Wanted: the motor gear for a robot forearm's roll drive, 400 a year.

It meshes with a ground spur wheel of 92 teeth, module 2, 20° pressure angle, 18 mm wide. The shafts are 128 mm apart, and that distance may stray by 0.12 mm. The motor shaft is Ø24 with an 8 mm key standing 3 mm above it. The gear's seat is 20 mm long, from a shoulder to the shaft's end, where an M6 thread takes a screw and a Ø30 washer.

The motor gives 32 N m at peak and turns at up to 4,000 rpm, reversing constantly. The gears run in grease. Play must be small, because it shows at the tool, but the teeth must never bind.

A 128 mm centre distance with a 92-tooth wheel of module 2 leaves 36 teeth, on a pitch diameter of 72 mm. The pitch line runs at 15 m/s at 4,000 rpm and reverses often. So the gear is hobbed from 16MnCr5, case-hardened, and its flanks ground.

Peak tooth force is 32 N m / 0.036 m = 890 N. Over 18 mm of contact that bends the teeth at roughly 65 MPa, which is low for this steel.

Each tooth is ground 0.07 mm thin. With the same on the wheel, the shafts could close by 0.19 mm before binding, against the 0.12 mm allowed.

The gear is 20.5 mm wide, half a millimetre longer than its seat, so the end washer clamps the gear and not the shaft. The bore has a keyway and a lead-in at the shoulder end.

The part in build123d (millimetres):

```python
"""J4 pinion."""

import math
from collections import namedtuple
from build123d import *

LEAD_IN = 0.8
KEY_ROOM = 0.3
KEY = {14: (5, 2), 24: (8, 3), 35: (10, 3)}  # DIN 6885 by shaft: width, height above the shaft
FLIP = Rot(180, 0, 0)


def polar(radius, angle):
    return radius * math.cos(math.radians(angle)), radius * math.sin(math.radians(angle))


def oblong(x0, x1, y0, y1, radius=0):
    return [(x0, y0, radius), (x1, y0, radius), (x1, y1, radius), (x0, y1, radius)]


def corners(points):
    """For each corner (x, y, radius) of a polygon: where its round begins, its middle and its end."""
    spots, out = [Vector(*p[:2]) for p in points], []
    for k, (here, point) in enumerate(zip(spots, points)):
        radius = point[2] if len(point) > 2 else 0
        back, on = (spots[k - 1] - here).normalized(), (spots[(k + 1) % len(spots)] - here).normalized()
        half = math.acos(max(-1, min(1, back.dot(on)))) / 2
        run = radius / math.tan(half)
        middle = here + (back + on).normalized() * (radius / math.sin(half) - radius) if radius else None
        out.append((here + back * run, middle, here + on * run))
    return out


def outline(points):
    """A sketch through corners (x, y) or (x, y, radius)."""
    rounds, edges = corners(points), []
    for (start, middle, end), (following, _, _) in zip(rounds, rounds[1:] + rounds[:1]):
        if middle is not None:
            edges.append(Edge.make_three_point_arc(start, middle, end))
        if (following - end).length > 1e-6:
            edges.append(Edge.make_line(end, following))
    return Face(Wire(edges))


def pad(points, low, high, at=Pos(), mode=Mode.ADD):
    """Extrudes an outline between two heights of a place."""
    return extrude(at * Pos(0, 0, low) * outline(points), high - low, dir=Plane(at).z_dir, mode=mode)


def turn(profile, at=Pos(), mode=Mode.ADD, arc=360):
    """Revolves corners (radius, height) or (radius, height, round) about the z of a place."""
    return revolve(at * Rot(90, 0, 0) * outline(profile), Axis(at.position, Plane(at).z_dir), arc, mode=mode)


def ring(inner, outer, low, high, at=Pos(), mode=Mode.ADD):
    return turn(oblong(inner / 2, outer / 2, low, high), at, mode)


def seat(at, diameter, depth):
    """A bore below a face, with its lead-in."""
    r = diameter / 2
    turn([(0, -depth), (r, -depth), (r, -LEAD_IN), (r + LEAD_IN, 0), (0, 0)], at, Mode.SUBTRACT)


def keyed_bore(shaft, low, high):
    width, height = KEY[shaft]
    ring(0, shaft, low, high, mode=Mode.SUBTRACT)
    pad(oblong(0, shaft / 2 + height + KEY_ROOM, -width / 2, width / 2), low, high, mode=Mode.SUBTRACT)


Motor = namedtuple("Motor", "frame corner length flange cap spigot bolt_circle bolt shaft shaft_length draw_bolt")
J4_MOTOR = Motor(130, 32, 132, 14, 46, 110, 145, 8, 24, 58, 6)
MODULE = 2
MAIN_BACKLASH = 0.07
J4_TEETH = (36, 92)
J4_PINION_WIDTH = 20
PINION_PROUD = 0.5  # a pinion is longer than its seat on the motor's shaft, so that the end washer clamps it


def teeth_sketch(teeth, backlash):
    """Involute teeth of 20 degrees, the first on +x."""
    pitch, pressure = MODULE * teeth / 2, math.radians(20)
    base, root, tip = pitch * math.cos(pressure), pitch - 1.25 * MODULE, pitch + MODULE
    start = max(base, root)

    def point(radius, tooth, side):
        roll = math.acos(min(1, base / radius))
        half = (math.pi * MODULE / 2 - backlash) / (2 * pitch) + math.tan(pressure) - pressure - math.tan(roll) + roll
        return polar(radius, 360 * tooth / teeth + side * math.degrees(half))

    edges = []
    for k in range(teeth):
        for side in (-1, 1):
            edges.append(Edge.make_spline([point(start + (tip - start) * share, k, side) for share in (0, 0.1, 0.3, 0.6, 1)]))
            if start > root:
                edges.append(Edge.make_line(point(root, k, side), point(start, k, side)))
        edges.append(Edge.make_three_point_arc(*(point(tip, k, side) for side in (-1, 0, 1))))
        edges.append(Edge.make_three_point_arc(point(root, k, 1), point(root, k + 0.5, 0), point(root, k + 1, -1)))
    return Face(Wire(edges))


teeth = J4_TEETH[0]
width = J4_PINION_WIDTH + PINION_PROUD
shaft = J4_MOTOR.shaft
hub = 0
backlash = MAIN_BACKLASH

with BuildPart() as gear:
    extrude(teeth_sketch(teeth, backlash), width, dir=(0, 0, 1))
    if hub:
        ring(0, shaft + 10, -hub, 0)
    keyed_bore(shaft, -hub, width)
    seat(Pos(0, 0, -hub) * FLIP, shaft, 2)

result = gear.part
```
